In a robot's wrist joint this piece holds the motor shaft's rear bearing within 0.015 mm of the axis and carries the parts under the cap; 600 a year, near 45 °C. Heights run from a housing ledge toward the cap, angles from the side branch: a 70 mm bore rises 4 mm above the ledge, which has M3 threads at radius 30.5 (85°, 205°, 325°); the 15 × 24 × 5 bearing starts at −2 mm under a 1.2 mm wave washer of 30 N, 19 mm clutch parts turn above it, and windings reach −2 mm outside 36 mm diameter. At +7 mm stand three M3 posts at radius 31 (60°, 180°, 300°), three M2.5 posts at radius 29 (35°, 155°, 275°), and a brake (120°, 13 N sideways) and encoder head (240°), each on two M2 screws 10 mm apart at radius 27.5; wires pass at radius 31 (0°, 4 mm bundle) and radius 23 (180°, motor leads).

Bearing seat and pilot must share one axis, so this is a turned disc of 6061, with its holes and notch milled afterwards. The loads are small; the metal is there for accuracy and threads.

The pilot is 69.98 mm, for the 70 mm bore. Above it the disc steps down to 69 mm. Its 7 mm thickness puts the top face at the height asked for and gives full threads for every post.

The bearing would stick out below the disc, so a 30 mm boss reaches down 2 mm, inside the windings. Its seat is 24.01 mm, a sliding fit, because the wave washer has to push the bearing. The pocket is 6.2 mm deep for both. Beyond it a 20 mm bore clears the clutch parts and leaves a 2 mm shoulder for the washer.

For the wires a 14 mm notch runs in from the rim to 26 mm from the axis. The housing wall stands round the rim, so a finished harness can't be laid in sideways: the wires are threaded up through the notch from the branch, and get their plugs afterwards. A slit rubber block then slides down round them into the notch. The motor leads get a 6 mm hole.

The model, in CadQuery:

```python
"""Small carrier. z = 0 is the side branch's axis, so the housing ledge lies at z = 14; +z points toward the cap, +x along the branch."""

import cadquery as cq

wire_way = 14
post_at, post_n, post_m, post_r = 60, 3, 3, 31
board_flat = 26
stand_at, stand_m, stand_r = 35, 2.5, 29
rear = (15, 24, 5)
deck, carrier, carrier_top, carrier_r = 14, 70, 21, 30.5
ring, lead_r, lead_hole = 22, 23, 6
pilot, pilot_top = 70, 18  # the carrier's fine-bored pilot
washer = (20, 23.6, 0.3, 1.2)  # wave springs: bore, outside, thickness, working height
foot = (2, 10)

CLOSE = 0.01
CARRIER_BOSS = 2
SLIDE = 0.02
READER_FOOT = (2, 10)
FOOT_OUT = 16.5
CARRIER_AT, BRAKE_AT, READER_AT, LEAD_AT = 85, 120, 240, 180
CLEAR = {2: 2.4, 2.5: 2.9, 3: 3.4, 4: 4.5, 5: 5.5, 6: 6.6, 8: 9}  # ISO 273 medium

rear_z = deck - CARRIER_BOSS
seat, boss = rear[1] + CLOSE, rear[1] + 6
seat_deep = rear[2] + washer[3]  # the bearing slides against its wave washer


def foot_places(angle, pitch):
    """Places of the screws of solenoid or read head."""
    turn = cq.Location((0, 0, 0), (0, 0, 1), angle)
    return [turn * cq.Location((ring / 2 + FOOT_OUT, side * pitch / 2, 0)) for side in (-1, 1)]


# pilot and flange
piece = (
    cq.Workplane("XY", origin=(0, 0, deck))
    .circle((pilot - SLIDE) / 2)
    .extrude(pilot_top - deck)
    .faces("<Z").edges().chamfer(0.3)
    .faces(">Z").workplane(origin=(0, 0, pilot_top))
    .circle((carrier - 1) / 2)
    .extrude(carrier_top - pilot_top)
    .faces(">Z").edges().chamfer(0.3)
)

# boss with the bearing seat
piece = (
    piece.union(cq.Workplane("XY", origin=(0, 0, rear_z)).circle(boss / 2).extrude(CARRIER_BOSS))
    .faces("<Z").edges().chamfer(0.5)
    .faces("<Z").workplane(origin=(0, 0, rear_z))
    .cboreHole(rear[1] - 4, seat, seat_deep)
    .faces("<Z").edges(cq.selectors.RadiusNthSelector(0)).chamfer(0.4)
)

# way for the wires
piece = piece.cut(
    cq.Workplane("XY", origin=(board_flat + wire_way, 0, deck))
    .rect(2 * wire_way, wire_way)
    .extrude(carrier_top - deck)
    .edges("|Z").fillet(4)
)

# screw holes and the lead hole
result = (
    piece.faces(">Z").workplane(origin=(0, 0, carrier_top))
    .polarArray(carrier_r, CARRIER_AT, 360, 3).hole(CLEAR[post_m])
    .polarArray(post_r, post_at, 360, post_n).hole(post_m)
    .polarArray(stand_r, stand_at, 360, 3).hole(stand_m)
    .pushPoints(foot_places(BRAKE_AT, foot[1])).hole(foot[0])
    .pushPoints(foot_places(READER_AT, READER_FOOT[1])).hole(READER_FOOT[0])
    .polarArray(lead_r, LEAD_AT, 360, 1).hole(lead_hole)
)
```
